At each end of a robot track, a wide fabric bellows needs a fixed wall to be screwed to, and the open end behind it must be hidden.

Positions are taken from the middle of the bellows' top edge, looking at the end:
- the bellows' frame is 310 wide and 78 high. It takes M3 screws from outside, 10 below the top, at the middle and 145 to each side;
- the only support is the closed end of a 150 square beam. It has two M6 threads 80 to one side, 115 and 215 below the top;
- that beam's top is 90 below the bellows' top, and its underside 240 below;
- nothing limits the thickness outward up to 15.

The bellows pulls with less than 100 N. Dust and coolant mist; the wall is in plain view. 120 a year.

One flat sheet can do both jobs. I make it 310 wide like the bellows and 240 high, from the bellows' top to the beam's underside, so that it hides the whole end.

It is held on one side only and stands free above the beam. If 100 N pulls at the M3 screws, 80 above the beam's top edge, and I count only the 150 width over the beam, 4 mm sheet sees 100 x 80 / (150 x 4² / 6) = 20 MPa. That is far below yield, so the sheet needs no folded edges.

The outline is laser-cut from S235 with 5 mm corners. The two beam holes are 6.6 for M6, and the three bellows holes are 3.4 for M3, drilled afterwards. Ordinary steel is enough because the plate is painted all over and nothing rubs on it.

CAD program (CadQuery, mm):

```python
"""Wide end plate."""

import cadquery as cq

CLEAR = {3: 3.4, 4: 4.5, 5: 5.5, 6: 6.6, 8: 9.0, 10: 11.0, 16: 17.5, 20: 22.0}  # ISO 273, medium
BEAM, BEAM_X, BEAM_Z = 150, 575, 130  # square tube; its middle from the track's middle; its underside above the floor
BEAM_MID, BEAM_TOP = BEAM_Z + BEAM / 2, BEAM_Z + BEAM
BED_SIDE = BEAM_X + BEAM / 2
CAP_HOLES = [(0, -50), (0, 50)]  # M6
BLOCK_H = 55
SEAT_H = 16
RAIL_Z = BEAM_TOP + SEAT_H
DECK_T = 19
DECK_Z = RAIL_Z + BLOCK_H
DECK_TOP = DECK_Z + DECK_T
EDGE_DROP = 10
WIDE = 310
WIDE_X = WIDE / 2 - BED_SIDE
END_PLATE_T, END_PLATE_R = 4, 5
END_PLATE_H = DECK_TOP - BEAM_Z
WIDE_HOLES = (-145, 0, 145)


def hanging_plate(width, height, thickness, radius, holes):
    """A sheet that hangs below y = 0, with holes (x, y, diameter)."""
    sheet = (
        cq.Workplane("XY")
        .center(0, -height / 2)
        .rect(width, height)
        .extrude(thickness)
        .edges("|Z")
        .fillet(radius)
        .faces(">Z")
        .workplane(origin=(0, 0, 0))
    )
    for x, y, diameter in holes:
        sheet = sheet.pushPoints([(x, y)]).hole(diameter)
    return sheet


def end_plate_holes(beam_x):
    return [(beam_x + x, BEAM_MID + y - DECK_TOP, CLEAR[6]) for x, y in CAP_HOLES]


plate = (
    hanging_plate(WIDE, END_PLATE_H, END_PLATE_T, END_PLATE_R, end_plate_holes(-BEAM_X - WIDE_X))
    .pushPoints([(x, -EDGE_DROP) for x in WIDE_HOLES])
    .hole(CLEAR[3])
)

result = plate
```
